- Carries one front levelling foot of a treadmill, on the outside of its side rail.
- Rail: steel hollow section, 40 mm wide, 50 high, 3 wall. Datum: its underside and its outer face.
- Foot: bought, with an M16 spindle that comes up from below and ends 38 mm above the datum; a lock nut tightens from underneath.
- Room: a plastic cover's rim passes overhead, 45 mm above the datum.
- Load: 1.2 kN upward from the foot, at the worst position of the user.
- Turned only when the machine is levelled.
- Six a year.

What is needed is an M16 thread beside the rail that a weld can hold. A length of 32 mm S235 bar, sawn off and tapped right through, does both jobs.

Its height is 43 mm. That leaves 2 mm under the cover's rim, and all 38 mm of the spindle engage. The lower end lies flush with the rail's underside, so the lock nut bears on a flat face.

At 32 mm across, the wall round the thread is 8 mm, and the foot's axis comes only 16 mm from the rail. The foot then turns the joint with 1,200 N x 16 mm = 19 N m. Two upright welds with a 3 mm throat, 37 mm long above the rail's rounded lower edge, take that at about 14 MPa.

CAD program (build123d, mm):

```python
"""Foot sleeve; its origin lies on the foot's axis, level with the rail's underside and 16 mm out from the rail's outer face."""

from functools import cache
from build123d import *

FOOT_M = 16
SLEEVE_D = 32
SLEEVE_H = 43
SUB = Mode.SUBTRACT
TOP_VIEW = Plane.XY


def annulus(outer, inner):
    with BuildSketch() as s:
        Circle(outer / 2)
        Circle(inner / 2, mode=SUB)
    return s.sketch


def slab(view, sketch, span, mode=Mode.ADD):
    """Extrudes a sketch, drawn in that view, between two values of the third coordinate."""
    axis = Vector(*map(abs, view.z_dir))
    extrude(Pos(axis * min(span)) * (view * sketch), abs(span[1] - span[0]), dir=axis, mode=mode)


@cache
def make_foot_sleeve():
    with BuildPart() as p:
        slab(TOP_VIEW, annulus(SLEEVE_D, FOOT_M), (0, SLEEVE_H))
    return p.part


result = make_foot_sleeve()
```
